The joint between a robot's telescopic slide and its deposit arm. Datum: pivot axis; x along the slide, y above it, z across from the arm's middle, mm.

- Two servos, 40 × 20 × 38, face each other on the axis, their faces at z ±21.5. Together they give 4.2 N m at stall.
- Each 8 mm servo shaft runs in a flanged bearing 8 × 14 × 5.
- The arm's hub is 27.5 wide and 26 across. The arm swings from 33 degrees below the slide's line to 176 degrees above it.
- The slide's carriage is a bar with its top edge at y −20 and its side face at z 19.5. It is 4 thick, and screws pass through it into M3 threads in the slide's last runner, at (−46, −30) and (−8, −30).
- The other rails pass under the joint, up to y −20.
- A return spring hooks on at (−57, −37), z 23. A cable clip sits at (−48, 0), z 42.
- One a year, indoors.

The housing must hold two bearings in line, two servos and a keel, in little space. Sintered PA12 gives that shape in one piece, and the bearing seats are reamed in one pass.

Two cheeks stand 28 mm apart. Each has a 4 mm wall for the bearing and a pocket behind it for the servo, whose ears screw into brass inserts on the outside.

The floor joins the cheeks only behind x −4. In front it is open, so the arm can swing below the slide. It slopes down towards the pivot, to clear the arm when that lies back. Its underside at y −18.5 passes 1.5 mm over the rails.

The keel, 10.5 mm thick, lies against the carriage's side, and a foot bears on its top edge. The two screws are 38 mm apart: 4.2 / 0.038 = 111 N each at stall. An eye on the keel takes the spring.

The model, in build123d:

```python
"""Pivot housing."""

import math
from functools import cache
from build123d import *

CLEAR = {3: 3.4, 4: 4.5}  # clearance holes for M3 and M4
INSERT_LENGTH = 6  # brass heat-set inserts, hole d + 1
LEAD_IN = 0.4
SMALL_BEARING = (14, 5, 15.6, 1, 10.2)
BEARING_D, BEARING_WIDTH, BEARING_FLANGE, BEARING_LIP, BEARING_RING = SMALL_BEARING
NYLON_PRESS = 0.04
SERVO_NOSE = 10
SERVO_TAIL = 30
SERVO_WIDTH = 20
SERVO_TAB, SERVO_TAB_TOP, SERVO_TAB_UNDER = 7, 8.5, 11
SERVO_HOLES = [(x, y) for x in (14, -34) for y in (-5, 5)]  # 48 x 10
POCKET_PLAY = 0.3
ARM_Y = -40  # the slide and the deposit arm work in this plane
TILT_X, TILT_Z, SLIDE_ANGLE = -97, 118, 38
BRACKET_IN = 28.5
RAIL_HEIGHT = 20
RAIL_WIDTH = 8
RAIL_START, RAIL_UP, STAGE_OUT, SET_BACK = 53, 16, 35, 16  # each stage stands 35 out; each rail is set back on its runner, so that the stack stows short
RUNNER_HOLES = (10, 40, 224, 254, 292)
BACKING = 8
SPACER = 6
CARRIAGE = 4
EYE_LUG = 10
SPRING_D = 7
SPRING_HOOK = (-57, -37)
CLIP_REACH = 10
PIVOT = (426, 46)
YOKE_GAP, YOKE_FACE, YOKE_HALF, YOKE_FLOOR, KEEL_SINK = 14, 30, 14, -18.5, 3  # its floor passes over the rails as the slide draws in
YOKE_SERVO = YOKE_FACE - SERVO_TAB_TOP
UP = Rot(0, 0, 0)
DOWN = Rot(180, 0, 0)


def polar(radius, degrees, centre=(0, 0)):
    return centre[0] + radius * math.cos(math.radians(degrees)), centre[1] + radius * math.sin(math.radians(degrees))


def at(x, y, z, way=UP):
    return Pos(x, y, z) * way


def spots(points, z, way=UP):
    return [at(x, y, z, way) for x, y in points]


def within(frames, places):
    return [frame * place for frame in frames for place in places]


def link(point, degrees):
    """A link's frame in the arm's plane: x along the link, z along its axis."""
    x, z = polar(1, degrees)
    return Plane((point.X, ARM_Y, point.Z), (x, 0, z), (0, 1, 0)).location


SLIDE = link(Vector(TILT_X, 0, TILT_Z), 180 - SLIDE_ANGLE)
RAIL_SIDE = BACKING - BRACKET_IN
STACK = [at(RAIL_START + k * (STAGE_OUT - SET_BACK), RAIL_UP, RAIL_SIDE + k * (RAIL_WIDTH + SPACER)) for k in range(3)]
RAILS = within([SLIDE], STACK)
RUNNERS = within(RAILS, [Pos(STAGE_OUT, 0, 0)])
CARRIER = RUNNERS[2] * Pos(0, 0, RAIL_WIDTH)
CARRIAGE_SIDE = (SLIDE.inverse() * CARRIER).position
KEEL_HOLES = [(CARRIAGE_SIDE.X + x - PIVOT[0], RAIL_UP - PIVOT[1]) for x in RUNNER_HOLES[3:]]
SPRING_SIDE = CARRIAGE_SIDE.Z + CARRIAGE + SPRING_D / 2 + POCKET_PLAY
YOKE_SERVOS = [at(0, 0, -YOKE_SERVO), at(0, 0, YOKE_SERVO, DOWN)]
YOKE_CLIP = at(-48, 0, 42) * Rot(0, 0, -90)
UNDER_TABS = spots(SERVO_HOLES, -SERVO_TAB_UNDER, DOWN)
TAB_FOOT = Pos(0, 0, SERVO_TAB_TOP - SERVO_TAB_UNDER)


def block(x0, x1, y0, y1, z0, z1, mode=Mode.ADD):
    with Locations((min(x0, x1), min(y0, y1), min(z0, z1))):
        Box(abs(x1 - x0), abs(y1 - y0), abs(z1 - z0), align=Align.MIN, mode=mode)


def bore(places, d, depth):
    with Locations(*places):
        Cylinder(d / 2, depth, align=(Align.CENTER, Align.CENTER, Align.MAX), mode=Mode.SUBTRACT)


def holes(points, d):
    with Locations(*points):
        Circle(d / 2, mode=Mode.SUBTRACT)


def insert_holes(places, d):
    bore(places, d + 1, INSERT_LENGTH + 1)


def lead_in(places, d, size=LEAD_IN):
    with Locations(*places):
        Cone(d / 2, d / 2 + size, size, align=(Align.CENTER, Align.CENTER, Align.MAX), mode=Mode.SUBTRACT)


def bearing_seat(places, depth, d=BEARING_D):
    bore(places, d - NYLON_PRESS, depth)
    lead_in(places, d - NYLON_PRESS)


def servo_pocket(places, top, bottom):
    with Locations(*places):
        block(-SERVO_TAIL - POCKET_PLAY, SERVO_NOSE + POCKET_PLAY, -SERVO_WIDTH / 2 - POCKET_PLAY, SERVO_WIDTH / 2 + POCKET_PLAY, bottom, top, Mode.SUBTRACT)


def outline(points, plane=Plane.XZ):
    with BuildSketch(plane) as shape:
        Polygon(*points, align=None)
    return shape.sketch


YOKE_BEARINGS = [at(0, 0, s * (YOKE_GAP + BEARING_WIDTH - BEARING_LIP), way) for s, way in ((-1, DOWN), (1, UP))]


@cache
def make_pivot_housing():
    """It sits on the carriage's edge, and its keel is screwed through the carriage into the last runner."""
    nose, tail, side = SERVO_NOSE + SERVO_TAB + 2, -SERVO_TAIL - SERVO_TAB - 3, CARRIAGE_SIDE.Z + CARRIAGE
    (first, keel), (last, _) = KEEL_HOLES
    with BuildPart() as housing:
        with BuildSketch() as cheek:
            Polygon((tail, YOKE_HALF), (tail, YOKE_FLOOR), (nose, YOKE_FLOOR), (nose, YOKE_HALF), align=None)
            fillet(cheek.vertices().group_by(Axis.Y)[-1], 4)
        extrude(amount=YOKE_FACE, both=True)
        extrude(outline([(tail, YOKE_HALF), (tail, -10.5), (-4, -13.5), (-4, YOKE_FLOOR), (nose, YOKE_FLOOR), (nose, YOKE_HALF)], Plane.XY), YOKE_GAP, both=True, mode=Mode.SUBTRACT)
        extrude(outline([(tail, -YOKE_HALF), (first - 6, keel + 6), (first - 6, keel - 6), (last + 6, keel - 6), (last + 14, YOKE_FLOOR), (last, -YOKE_HALF)], Plane.XY.offset(side)), YOKE_FACE - side, dir=(0, 0, 1))
        with BuildSketch(Plane.XY.offset(SPRING_SIDE - 1.5)):
            SlotCenterPoint((first - 5, SPRING_HOOK[1]), SPRING_HOOK, EYE_LUG - 1)
            holes([SPRING_HOOK], 4)
        extrude(amount=3)
        block(tail, last, keel + RAIL_HEIGHT / 2, YOKE_FLOOR, CARRIAGE_SIDE.Z + 0.5, side)
        with Locations(YOKE_CLIP):
            block(-6, 6, -4.5, CLIP_REACH, -19, 0)
        servo_pocket(YOKE_SERVOS, YOKE_SERVO - YOKE_GAP - BEARING_WIDTH + BEARING_LIP, -SERVO_TAB_TOP)
        bearing_seat(YOKE_BEARINGS, BEARING_WIDTH)
        insert_holes(within(YOKE_SERVOS, within(UNDER_TABS, [TAB_FOOT])) + [YOKE_CLIP], 3)
        bore(spots(KEEL_HOLES, YOKE_FACE), CLEAR[3], YOKE_FACE - side)
        bore(spots(KEEL_HOLES, YOKE_FACE), 6.5, KEEL_SINK)
    return housing.part


result = make_pivot_housing()
```
